Motor cables of a handling robot come round the rear end of an upright wall on its turret and run forward along it, where bins and parts can strike them. They need a guard. Datum: face of the lower of two bosses on that wall; x forward, z up, mm.

- Bosses: M8 threads at (0, 0) and (89, 85), standing 36 proud of the wall.
- Cable bundle: 24 across. It rises from (−21, −157) through (39, −105) to a clamp at (144, −53); its middle lies 23, 14 and 12 behind the boss faces there.
- Motor cover: its upright rear edge is at x 54, from z −90 to 175, 22 in front of the boss faces; below z −30 it is cut back to 62 in front. No gap may show between guard and cover.
- Balancer pin: a grease nipple at (−41, 99) must stay within reach.
- Coolant splash and knocks. Yearly need: 1,200.

Nothing here carries load except a stray knock, so 2 mm DC01 sheet is enough, laser cut, folded and welded, then painted.

Flat on both bosses, the sheet would leave 2 mm over the cable bundle at x 39 and only 0.5 mm at its front edge, and that cut edge could chafe the cables. So two steel rings, 22 across and 4 thick, are tack-welded behind the screw holes and stand on the bosses. They make the gaps 6 and 4.5 mm. M8 × 16 screws pass through sheet and ring and reach 10 mm into the bosses.

The sheet is 162 wide and 322 high. Its front edge reaches 62 mm forward past the motor cover's rear edge, on the wall's side of it, so the two overlap without touching. That hides the gap from the side only: from behind, a slot 16 mm wide would show, and 56 mm wide where the cover is cut back. A 2 mm angle closes it, spot-welded upright to the outer face, 3 mm behind the cover and as high. It stands 65 mm out, 9 more than the wider slot. From above, the 16 mm slot would show too, so the top edge is folded out 22 mm and passes 4 mm over the cover's lid. The motor cover comes off first, straight to the side, because it hides the upper screw.

The upper part of the rear edge slants forward. That keeps it about 40 mm away from the grease nipple, which a grease gun can then reach.

Both rear edges, the slanted and the upright one, are folded toward the wall. The lips make the sheet 21 deep there; they stiffen it and hide its cut edge on the exposed side. They stop 21 mm short of the wall. The lower edge stays flat, because the cables come in beneath it. Two 9 mm holes take the screws.

The part in build123d (millimetres):

```python
"""Cable shield. x runs forward, y up and z away from the wall; the brief's datum, the lower boss's face, is at (-304, 535, -6)."""

from typing import NamedTuple
from build123d import *

PX = (1, 0, 0)
PY = (0, 1, 0)
PZ = (0, 0, 1)
PITCH = {3: 0.5, 4: 0.7, 5: 0.8, 6: 1, 8: 1.25, 10: 1.5, 12: 1.75, 16: 2, 20: 2.5, 24: 3}
CLEAR = {3: 3.4, 4: 4.5, 5: 5.5, 6: 6.6, 8: 9, 10: 11, 12: 13.5, 16: 17.5, 20: 24}
LEAD_IN = 0.5  # chamfer on every seat and shaft end
SEAL_LEAD = (1.5, 2.6)
CORD, GLAND = 3, (4, 2.4)  # O-rings, and the width and depth of their grooves: squeezed 20%, filled 74%
SHEET, BEND_R = 2, 2  # thickness of the sheet, and inner radius of its bends


class Holes(NamedTuple):
    """Like holes that start at spots and go in against out. A sink (diameter, height) stands over each spot."""
    spots: list
    out: tuple
    d: float
    depth: float
    kind: str = "through"  # or tapped, tapped through, port, reamed, reamed flat, reamed through
    sink: tuple = None


class Bore(NamedTuple):
    """A stepped seat: (diameter, depth from the mouth), the widest first. An O-ring slides into the diameter that is sealed."""
    at: tuple
    out: tuple
    steps: list
    through: bool = True
    sealed: float = None

    def leads(self):
        """Diameter, depth of the mouth, and width and depth of the lead-in of each step."""
        tops = [0] + [depth for _, depth in self.steps]
        return [(d, top, *(SEAL_LEAD if d == self.sealed else (LEAD_IN, LEAD_IN) if depth - top > 2 else (0, 0))) for (d, depth), top in zip(self.steps, tops)]


class BackFace(NamedTuple):
    """The ring behind a flange on which screw heads bear."""
    at: tuple
    out: tuple
    inner: float
    outer: float
    width: float = 6


class Groove(NamedTuple):
    """The groove in a flat face for an O-ring of that bore."""
    at: tuple
    out: tuple
    bore: float


def cleared(spots, out, m, depth, sink=None):
    return Holes(spots, out, CLEAR[m], depth, sink=sink)


def point(axis, t, u, v):
    """The point at t along an axis; (u, v) are the other two coordinates in their order."""
    return {"x": (t, u, v), "y": (u, t, v), "z": (u, v, t)}[axis]


def seat(at, out, across=None):
    """The place at a point with its z along out."""
    across = across or (PY if abs(Vector(out).Y) < 1e-6 else PZ if abs(Vector(out).Z) < 1e-6 else PX)
    return Plane(tuple(at), x_dir=across, z_dir=out).location


def across(axis, t):
    return {"x": Plane.YZ.offset(t), "y": Plane.XZ.offset(-t), "z": Plane.XY.offset(t)}[axis]


def outline(corners):
    """A polygon; a third number rounds that corner."""
    with BuildSketch() as s:
        Polygon(*[c[:2] for c in corners], align=None)
        for c in corners:
            if len(c) > 2 and c[2]:
                fillet(s.vertices().sort_by_distance((*c[:2], 0))[0], c[2])
    return s.sketch


def prism(axis, t0, t1, sketch, edge=0, mode=Mode.ADD):
    """Extrudes a sketch along an axis from t0 to t1; edge rounds both rims."""
    with BuildPart() as p:
        extrude(across(axis, t0) * sketch, t1 - t0, dir=point(axis, 1, 0, 0))
        if edge:
            rims = p.faces().filter_by(across(axis, 0))
            fillet([e for f in rims for e in f.edges()], edge)
    add(p.part, mode=mode)


def cutter(feature):
    """The half section of a hole or bore, with its mouth at 0."""
    if isinstance(feature, Groove):
        inner = (feature.bore + CORD - GLAND[0]) / 2
        return [(inner, 0), (inner + GLAND[0], 0), (inner + GLAND[0], -GLAND[1]), (inner, -GLAND[1])]
    if isinstance(feature, BackFace):
        return [(feature.inner, 0), (feature.outer + 1, 0), (feature.outer + 1, feature.width), (feature.inner, feature.width)]
    if isinstance(feature, Bore):
        corners = [(0, 0)]
        for (d, top, wide, deep), (_, depth) in zip(feature.leads(), feature.steps):
            corners += [(d / 2 + wide, -top)] * bool(wide) + [(d / 2, -top - deep), (d / 2, -depth)]
        return corners + [(0, -depth)]
    r, depth = feature.d / 2, feature.depth
    mouth = [(0, feature.sink[1]), (feature.sink[0] / 2, feature.sink[1]), (feature.sink[0] / 2, 0)] if feature.sink else [(0, 0)]
    if feature.kind in ("tapped", "reamed"):
        core, more = ((feature.d - PITCH[feature.d]) / 2, 2.5 * PITCH[feature.d]) if feature.kind == "tapped" else (r - 0.1, 1)
        return mouth + [(r, 0), (r, -depth), (core, -depth), (core, -depth - more), (0, -depth - more - 0.6 * core)]
    return mouth + [(r, 0), (r, -depth), (0, -depth)]


def machine(features):
    """Cuts holes and bores into the piece that is being built."""
    tools = []
    for feature in features.values() if isinstance(features, dict) else features:
        with BuildPart() as tool:
            revolve(Plane.XZ * outline(cutter(feature)), Axis.Z)
        tools += [seat(p, feature.out) * tool.solid() for p in (feature.spots if isinstance(feature, Holes) else [feature.at])]
    if tools:
        add(tools, mode=Mode.SUBTRACT)


def strip(path, t=SHEET, r=BEND_R):
    """The section of a sheet that is folded along path, its middle line."""
    ways = [(Vector(b) - Vector(a)).normalized() for a, b in zip(path, path[1:])]
    sides = {1: [], -1: []}
    for k, p in enumerate(path):
        a, b = ways[max(k - 1, 0)], ways[min(k, len(ways) - 1)]
        mitre, turn = Vector(-a.Y - b.Y, a.X + b.X) / (1 + a.dot(b)), a.cross(b).Z
        for side, corners in sides.items():
            q = Vector(p) + mitre * (side * t / 2)
            corners.append((q.X, q.Y, 0 if abs(turn) < 1e-6 else r if turn * side > 0 else r + t))
    return outline(sides[1] + sides[-1][::-1])


SHIELD_SCREWS = [(-304, 535), (-215, 620)]
SHIELD = [(-344, 396), (-188, 396), (-188, 712), (-270, 712), (-344, 490)]  # its face; the bends start 2 outside it
SHIELD_FLANGES, SHIELD_LIP = (3, 4), 21  # the edges that are folded toward the wall, and how far
RING_D, RING_THICK = 22, 4  # rings behind the screw holes, which hold the sheet off the cables
COVER_REAR, COVER_SPAN = -251, (445, 712)  # the motor cover's outer face at the rear, and its height with the lid
ANGLE_GAP, ANGLE_FOOT, ANGLE_OUT = 3, 20, 65  # the angle that closes the slot from behind: off the cover, along the sheet and out from it
TOP_LIP = 22  # the top edge is folded outward, over the cover's lid

with BuildPart() as p:
    prism("z", -SHEET, 0, outline(SHIELD))
    for k in SHIELD_FLANGES:
        a, b = Vector(SHIELD[k]), Vector(SHIELD[(k + 1) % len(SHIELD)])
        along, lip = (b - a).normalized(), BEND_R + SHEET / 2
        section = Plane(a + along * 3, x_dir=(along.Y, -along.X, 0), z_dir=-along) * strip([(-2, -SHEET / 2), (lip + 2, -SHEET / 2), (lip + 2, -SHIELD_LIP)])
        extrude(section, (b - a).length - 6, dir=along)
    rear, top = COVER_REAR - ANGLE_GAP - SHEET, SHIELD[2][1] + 2 + BEND_R + SHEET / 2
    prism("x", rear, SHIELD[2][0], strip([(SHIELD[2][1] - 2, -SHEET / 2), (top, -SHEET / 2), (top, TOP_LIP)]))
    prism("y", *COVER_SPAN, strip([(rear + ANGLE_FOOT, SHEET / 2), (rear + SHEET / 2, SHEET / 2), (rear + SHEET / 2, ANGLE_OUT)]))  # spot-welded
    with Locations(*[(x, z, -SHEET) for x, z in SHIELD_SCREWS]):
        Cylinder(RING_D / 2, RING_THICK, align=(Align.CENTER, Align.CENTER, Align.MAX))  # tack-welded at the rim
    machine([cleared([(x, z, 0) for x, z in SHIELD_SCREWS], PZ, 8, SHEET + RING_THICK)])

result = p.part
```
